Two 2 mm steel cables join a 9.4 kg sliding window to its counterweight, and each pulley turns one of them through 90° with the cable's middle 25 mm from the axis. It runs on a fixed stainless sleeve of 9.9 mm diameter, between end faces 8.4 mm apart, under a guard lip 28 mm from the axis that is there to keep a slack cable in its groove. A cable pulls with 46 N, or 92 N if the other one breaks; each of the six pulleys in a machine (180 a year) may add at most 4 N to the hand's pull, without lubrication, in a room at 15 to 35 °C where solvents are used.

Friction is the main demand, as six pulleys add up in the operator's hand. Acetal runs dry on stainless steel, so the pulley needs neither oil nor a ball bearing. The cable loads the sleeve with 46 x √2 = 65 N. At a friction of 0.25 and radii of 5 and 25 mm, that costs 65 x 0.25 x 5/25 = 3.3 N at the cable. With one cable broken, the bore carries 130 N over 10 x 8 mm, or 1.6 MPa.

The pulley is turned from rod and its 10 mm bore reamed, which leaves 0.1 mm on the sleeve. It is 8 mm wide, for 0.4 mm of end play.

The groove is 3 mm wide with a round floor at 24 mm radius, so the cable's middle runs at 25 mm. The rim is 54 mm across and passes 1 mm below the guard lip: a 2 mm cable can't slip through.

The model, in build123d:

```python
"""Pulley."""

from build123d import *

CABLE_D = 2
PULLEY_R = 25
PULLEY_W = 8
AXLE_D = 10
PULLEY_GROOVE = CABLE_D + 1

rim, half, root = PULLEY_R + 2, PULLEY_W / 2, PULLEY_GROOVE / 2
with BuildPart() as p:
    with BuildSketch(Plane.XZ):
        Polygon((AXLE_D / 2, -half), (rim - 1, -half), (rim, 1 - half), (rim, half - 1), (rim - 1, half), (AXLE_D / 2, half), align=None)
        with Locations((PULLEY_R - CABLE_D / 2, 0)):
            SlotOverall(10, 2 * root, align=(Align.MIN, Align.CENTER), mode=Mode.SUBTRACT)
    revolve(axis=Axis.Z)

result = p.part
```
